The pinion hangs on a planetary gearbox and turns a ring gear, in grease, at up to 97 rpm and 57 N m, in both directions. Measure down from the gearbox's output face.

That face is 63 across, with a centring recess of 31.5, 6 deep, and seven M6 threads on a 50 circle: eight equal places, one empty, each 14 deep. The pinion must be screwed on from below.

The ring gear has 88 teeth, module 2, 20 degrees. Its teeth lie from 16.5 to 36.5, and its axis is 138 mm away. A fixed lid with a 106 hole lies from 4 to 13.5, and the pinion has to pass it. Below is a well 108 across, with its floor at 50.5. A hole in the floor, 65 across and on the pinion's axis, lets the screws in and is capped afterwards.

Quantity: 150 a year.

Centre distance and module leave 138 - 88 = 50 teeth, 104 mm over the tips, which passes the lid's hole with 1 mm all round.

The tangential tooth force is 57 N m/0.05 m = 1.14 kN. Over 20 mm of shared width with a form factor of 0.41 the root sees 70 MPa, so wear counts more than strength. I choose 31CrMoV9, hobbed and then nitrided: the skin gets hard with little distortion, and only the spigot is ground afterwards.

The teeth are 22 mm wide, 1 mm over the ring gear's at each side, so small height errors cost no contact. Above them a 63 mm hub bridges the distance to the output face. It lies well inside the 95 mm root circle, so the hob runs out freely. A 5 mm spigot enters the recess. Seven 6.6 mm holes go right through, 37.5 mm long, so M6 x 50 screws from below get 12.5 mm of thread.

The part in FreeCAD (millimetres):

```python
"""Pinion. z = 0 is its lower face, 37.5 below the gearbox's output face, and z points up."""

import math
import FreeCAD as App
import Part
from FreeCAD import Vector


def polar(radius, *angles):
    return [Vector(radius * math.cos(math.radians(a)), radius * math.sin(math.radians(a)), 0) for a in angles]


def ring_of(radius, count, first=0):
    return polar(radius, *[first + k * 360 / count for k in range(count)])


EDGE = 0.5
FIT = 0.04
CLEAR = {3: 3.4, 4: 4.5, 5: 5.5, 6: 6.6, 8: 9}
NOSE_H = 45
COUPLING_H = 57
DRUM_H = 131
DRUM_RIM = 4
CASE_H = 97
LID_T = 9.5
Z_BRACKET = NOSE_H + COUPLING_H
Z_DRUM = Z_BRACKET + 31
Z_NECK = Z_DRUM + DRUM_H + DRUM_RIM
Z_LID = Z_NECK + CASE_H
Z_FLANGE = Z_LID + LID_T
MODULE = 2
PINION_TEETH = 50
BACKLASH = 0.05
BOSS_AT = 70
ADAPTER_H = 34
Z_REDUCER = Z_FLANGE + ADAPTER_H
OUTPUT_D, OUTPUT_AT, OUTPUT_RECESS, PINION_SCREWS = 63, -30, 31.5, ring_of(25, 8)[1:]  # ISO 9409-1-50-7-M6
GEAR_W = 20
Z_GEAR = Z_NECK + BOSS_AT + 4
PINION_H = Z_REDUCER + OUTPUT_AT - (Z_GEAR - 1)
PINION_OUT = [(MODULE * (PINION_TEETH + 2), GEAR_W + 2), (OUTPUT_D, PINION_H), (OUTPUT_RECESS - FIT, PINION_H + 5)]
PINION_IN = [(20, PINION_H + 5)]


def contour(steps, z=0, way=1):
    """Radii and heights along a row of (diameter, upper end[, chamfer[, its length]]); way is -1 in a bore."""
    points, sizes = [], [None, *[s[0] for s in steps], None]
    for (d, top, *own), below, above in zip(steps, sizes, sizes[2:]):
        r, edge, lead = d / 2, (own or [EDGE])[0], (own or [EDGE])[-1]
        low, high = (d and (other is None or way * (d - other) >= 2 * edge) for other in (below, above))
        points += [(r - way * edge, z), (r, z + lead)] if low else [(r, z)]
        points += [(r, top - lead), (r - way * edge, top)] if high else [(r, top)]
        z = top
    return points


def turned(outside, inside):
    """A body of revolution."""
    # The profile stands on +y, so that the seam falls in a gap between two teeth
    points = [Vector(0, r, z) for r, z in contour(outside) + contour(inside, way=-1)[::-1]]
    profile = Part.Face(Part.makePolygon(points + points[:1]))
    return profile.revolve(Vector(0, 0, 0), Vector(0, 0, 1), 360)


def gear_outline(teeth):
    """Involute teeth, 20 degrees, with rounded roots."""
    pitch = MODULE * teeth / 2
    base, root, tip = pitch * math.cos(math.radians(20)), pitch - 1.25 * MODULE, pitch + MODULE
    involute = lambda r: math.sqrt(r * r - base * base) / base - math.acos(base / r)
    half = lambda r: math.degrees((math.pi * MODULE / 2 - BACKLASH) / (2 * pitch) + involute(pitch) - involute(r))
    flank, step = (root + 0.4 * MODULE, pitch, tip), 360 / teeth
    edges = []
    for k in range(teeth):
        rise, fall = ([polar(r, k * step + side * half(r))[0] for r in flank] for side in (-1, 1))
        arcs = [
            rise,
            (rise[2], *polar(tip, k * step), fall[2]),
            fall[::-1],
            (fall[0], *polar(root, (k + 0.5) * step), *polar(flank[0], (k + 1) * step - half(flank[0]))),
        ]
        edges += [Part.Arc(*arc).toShape() for arc in arcs]
    return Part.Face(Part.Wire(edges))


pinion = turned(PINION_OUT, PINION_IN)
pinion = pinion.common(gear_outline(PINION_TEETH).extrude(Vector(0, 0, PINION_OUT[-1][1])))
pinion = pinion.cut([Part.makeCylinder(CLEAR[6] / 2, PINION_H, p) for p in PINION_SCREWS])

result = pinion
Part.show(result)
```
